One side of a welding robot's cast forearm is left open so that cables can be laid in it, and this part closes that side against spatter, dust and splashes. The open rim lies in a plane through the forearm's axis and reaches 58.5 mm above and below it, between a rear disc of 120 mm diameter and a front bulkhead 241 mm ahead of the disc, which stands out only 24 mm from the rim plane and is 32 mm high there. From there its flanks run straight to 59.5 mm above and below the axis, 1 mm from the rim plane. The faces of the disc and the bulkhead have 1.1 degrees of draft, so they stand further apart away from the rim plane. M4 tapped holes lie 22 and 181 mm ahead of the disc, 47 mm above and below the axis; a 28 mm tube runs along the axis, and in the first 55 mm two cables coil round it and can swell to a radius of 40.5 mm. Yearly need: 1,500.

This is a light shell that comes off for cable work, so I mould it in PC-ABS with a 2.5 mm wall. Along the front taper the wall thins to about 1.4 mm at the edge, which can still be moulded.

It is a trough, open at both ends, where the disc and the bulkhead close it. It is 240 mm long, which leaves 0.5 mm at each end of the rim for the casting's tolerance. The casting's draft widens this gap to about 1.6 mm at the disc's crown and 1.0 mm at the bulkhead's; a sealant that stays soft fills the joint.

Most of the length is 58 mm deep, nearly flush with the disc's 60 mm radius. That leaves about 15 mm between the swollen coil and the wall, though the two rear screw wells come within about 0.2 mm of the coil. From 158 mm onward the depth tapers to about 24 mm, to meet the bulkhead's crown without a step. At the front edge the shoulders lie only about 2 mm from the rim plane, so the cover's flanks follow the bulkhead's to within 0.3 mm, and its wall overlaps the bulkhead by more than 1 mm all round. Rounder shoulders, about 6 mm from the rim plane, would stand up to 2.6 mm proud, and over about 15 mm on each side the inner edge would miss the bulkhead by up to 0.8 mm, so that only sealant would close it there. Right beside the rim the cover stands back from the bulkhead's edge by a little over 2 mm, which shows but opens no gap.

The sides lean in by 2 degrees next to the rim and more steeply further out, so the shell releases straight away from the rim plane.

Four wells sink the screws to a 3 mm floor at the rim. Short M4 screws then clamp plastic directly on the casting, and the shell isn't squeezed over its whole depth.

The model, in CadQuery:

```python
"""Forearm cover. The forearm's axis is y = z = 0; the disc's face is at x = -204 and forward is -x. The rim lies in y = 0, the cover stands out toward -y, and z is up."""

import cadquery as cq

SKIN = 2.5
CLEAR = 4.5  # M4
CAP_HEAD = 7  # ISO 4762, M4: across
DISC, BULKHEAD, NEAR = -204, -445, 58
COVER_SCREWS = [(x, z) for x in (-226, -385) for z in (-47, 47)]


def section(x, corners, wall, least=0.5):
    """The closed outline at x from the upper half's corners (y, z, radius), moved inward by wall; corners that would vanish keep the least radius."""
    points = [complex(y, z) for y, z, _ in corners]
    around = [points[0].conjugate(), *points, points[-1].conjugate()]
    upper = []
    for before, here, after, (_, _, r) in zip(around, points, around[2:], corners):
        come, go = (here - before) / abs(here - before), (after - here) / abs(after - here)
        r = max(r - wall, least) if r else 0
        centre = here + (wall + r) * 1j * (come + go) / (1 + (go / come).real)
        ways = (come, (come + go) / abs(come + go), go)
        upper.append([centre - r * 1j * way for way in ways])

    rim = upper[0][0]
    lower = [[p.conjugate() for p in reversed(arc)] for arc in reversed(upper[1:])]
    outline = cq.Workplane("YZ", origin=(x, 0, 0)).moveTo(rim.real, rim.imag)
    for arc in upper[1:] + lower:
        start, middle, end = [(p.real, p.imag) for p in arc]
        outline = outline.lineTo(*start).threePointArc(middle, end)
    return outline.lineTo(rim.real, -rim.imag).close().val()


def forearm_cover_shell(wall):
    rows = [
        (DISC + 2 + wall, NEAR, 24, 58.5, 26, 40),
        (-250, NEAR, 24, 58.5, 28, 24),
        (-362, NEAR, 24, 58.5, 28, 24),
        (BULKHEAD - 2 - wall, 23, 16, 57, 1.5, 2),  # the last brings the flanks to the bulkhead's
    ]
    rim = wall + 1 if wall else 0
    sections = [
        section(x, [(rim, top, 0), (-shoulder, top - 0.035 * shoulder, r), (-out, flat, r)], wall)
        for x, out, flat, top, shoulder, r in rows
    ]
    return cq.Workplane(obj=cq.Solid.makeLoft(sections, True))


def wells(low, across, high=60, slope=0.04):
    """Cones that rise from the rim toward -y at the cover's screws."""
    cone = cq.Solid.makeCone(across / 2, (across + slope * high) / 2, high - low, cq.Vector(0, 0, low), cq.Vector(0, 0, 1))
    return cq.Workplane("XZ").pushPoints(COVER_SCREWS).eachpoint(lambda loc: cone.moved(loc), True)


# Screw wells: the recesses, the bosses round them, and the holes
floor = 3
d = CAP_HEAD + 1.5
recesses = wells(floor, d)
bosses = wells(0, d + 4)
ways = (
    cq.Workplane("XZ", origin=(0, 1, 0))
    .pushPoints(COVER_SCREWS)
    .circle(CLEAR / 2)
    .extrude(floor + 2)
)

length = cq.Workplane("XY", origin=(BULKHEAD + 0.5, 0, 0)).box(
    DISC - BULKHEAD - 1, 160, 160, centered=(False, True, True)
)
form = forearm_cover_shell(0).intersect(length).cut(recesses)
room = forearm_cover_shell(SKIN).cut(bosses)

result = form.cut(room).cut(ways)
```
